Your part joins a trolley rail to the steel saddle that hangs it under a crane's jib. Datum: the rail's top face, at the middle of the saddle.

- The rail is aluminium tube, 63.5 mm wide with a 4.76 mm top wall. It has two 9 mm holes on its centre line, 71 mm before and behind the datum. Screws can be reached only from inside the rail.
- The saddle's two legs come down beside the jib. They are 4.76 mm thick, 100 mm long and 71.3 mm apart over their outsides, and their length can be cut to suit.
- The jib's underside is 14.3 mm above the datum.

With the crane at full load and reach the rail pulls down with about 1.6 kN, nearly all of it at the front hole. Forty cranes a year, in dust and damp.

Screws can only come up from inside the rail, so this piece has to hold the threads. It is a flat S235 plate, laser-cut, welded under the saddle's legs and tapped M8 after welding so the heat cannot spoil the threads.

At 9.53 mm thick it gives M8 more than a diameter of thread and leaves 4.8 mm under the jib for the screw tips. The screws sit 21 mm beyond the saddle's ends. With 1.6 kN on the front one, the bending there is 1,600 × 21 / 1,150 = 29 MPa.

The plate is 76 mm wide, 2.3 mm more than the legs on each side, which gives the weld a ledge. It is 174 mm long, so 16 mm of plate remains beyond each screw's centre. The corners are rounded to 8 mm.

CAD program (build123d, mm):

```python
"""Saddle plate."""

from build123d import *

SIDES = (-1, 1)
FLANGE = 9.53
SADDLE_PLATE = (174, 76)
SADDLE_SCREWS = 71


def holes(d, points):
    """Holes right through, along z."""
    with Locations(*points):
        Hole(d / 2)


def rectangle(w, h, r=0, centre=(0, 0)):
    with BuildSketch() as shape:
        with Locations(centre):
            RectangleRounded(w, h, r) if r else Rectangle(w, h)
    return shape.sketch


with BuildPart() as plate:
    extrude(rectangle(*SADDLE_PLATE, 8), FLANGE)
    holes(8, [(side * SADDLE_SCREWS, 0) for side in SIDES])

result = plate.part
```
